When a cylinder lifts a polishing head, the pull reaches the 60 mm spindle through a 42 mm thrust bearing that lies 26 mm deep in a 42 mm bore in the spindle's top, and a cover has to hold that bearing's outer ring down, in a dry space. The outer ring is 35 mm wide inside, a 31 mm coupling that doesn't turn stands up through the middle, and with the head down the cover sinks into a sleeve of 81 mm bore. The greatest pull, if the head is caught, is 4536 mm² of piston × 0.5 MPa = 2.3 kN; each machine has four heads and 40 machines are built a year.

The cover must reach down a bore and bear on one ring only, so it is a flanged sleeve, turned from C45 tube in two chuckings and blackened.

Its spigot is 41.9 mm across, an easy fit in the bore, and 26.25 mm long, 0.25 mm more than the depth to the bearing. A spigot of just 26 mm wouldn't surely hold the ring: a bearing of this size may be up to 0.12 mm under width, and its ring would then have that much play under the foot. So the flange stands 0.25 mm clear of the spindle, or 0.13 mm with the narrowest bearing, which leaves room for turning errors, and the screws clamp the ring. The bore is 36 mm: the foot then touches only the outer ring, and the coupling has 2.5 mm of air all round. On the foot's 361 mm² the greatest pull makes 6 MPa. The screws' grip goes through the foot too: tightened to 3 N m, each pulls with about 3 kN, and the four make 33 MPa, which is little for C45 and keeps the ring on its seat against the pull.

The flange is 8 mm thick and 62 mm across, well inside the 81 mm sleeve. Four 5.5 mm holes for M5 screws lie on a 51 mm circle, in the middle of the spindle's wall, and each screw takes under 600 N of the pull. The flange leaves 2.75 mm of metal outside them.

CAD program (build123d, mm):

```python
"""Thrust cover."""

import math
from build123d import *

SPINDLE_D = 60
SPINDLE_TOP = 1556
THRUST_TOP = 1530
THRUST_OD = 42
THRUST_LAND = 36
THRUST_COVER_T, THRUST_SCREW_R = 8, 25.5
CLAMP_NIP = 0.25  # the flange stands clear of the spindle, so that the screws clamp a bearing that is 0.12 under width
CLEAR = {4: 4.5, 5: 5.5, 6: 6.6, 8: 9, 10: 11, 12: 13.5, 16: 17.5}
UP = (0, 0, 1)
RIGHT = (1, 0, 0)
AFT = (0, 1, 0)


def polar(radius, angle):
    return radius * math.cos(math.radians(angle)), radius * math.sin(math.radians(angle))


def bolt_circle(radius, count, start=0):
    return [polar(radius, start + 360 * k / count) for k in range(count)]


def outline(points, rounded=(), radius=0):
    """A closed outline as a flat face; the corners whose numbers are listed get the radius."""
    with BuildSketch() as sketch:
        with BuildLine():
            Polyline(*points, close=True)
        make_face()
        if rounded:
            fillet([sketch.vertices().sort_by_distance((*points[k], 0))[0] for k in rounded], radius)
    return sketch.sketch


def prism(sketch, start, end, along="z", mode=Mode.ADD):
    """Extrudes a sketch along an axis. Its own axes are x, y along z; y, z along x; x, z along y."""
    plane, way = {"x": (Plane.YZ.offset(start), RIGHT), "y": (Plane.XZ.offset(-start), AFT), "z": (Plane.XY.offset(start), UP)}[along]
    extrude(plane * sketch, amount=abs(end - start), dir=Vector(way) * math.copysign(1, end - start), mode=mode)


def bosses(places, diameter, start, end, along="z", mode=Mode.ADD):
    with BuildSketch() as sketch:
        with Locations(*places):
            Circle(diameter / 2)
    prism(sketch.sketch, start, end, along, mode)


def holes(places, diameter, start, end, along="z"):
    bosses(places, diameter, start, end, along, Mode.SUBTRACT)


def turned(*section, mode=Mode.ADD):
    """Revolves a section of (radius, height) points about z."""
    revolve(Plane.XZ * outline(section), Axis.Z, mode=mode)


def thrust_screws():
    return bolt_circle(THRUST_SCREW_R, 4)


bore, spigot, rim, foot = THRUST_LAND / 2, THRUST_OD / 2 - 0.05, SPINDLE_D / 2 + 1, THRUST_TOP - SPINDLE_TOP - CLAMP_NIP
with BuildPart() as cover:
    turned((bore, foot), (spigot, foot), (spigot, 0), (rim, 0), (rim, THRUST_COVER_T), (bore, THRUST_COVER_T))
    holes(thrust_screws(), CLEAR[5], 0, THRUST_COVER_T)

result = cover.part
```
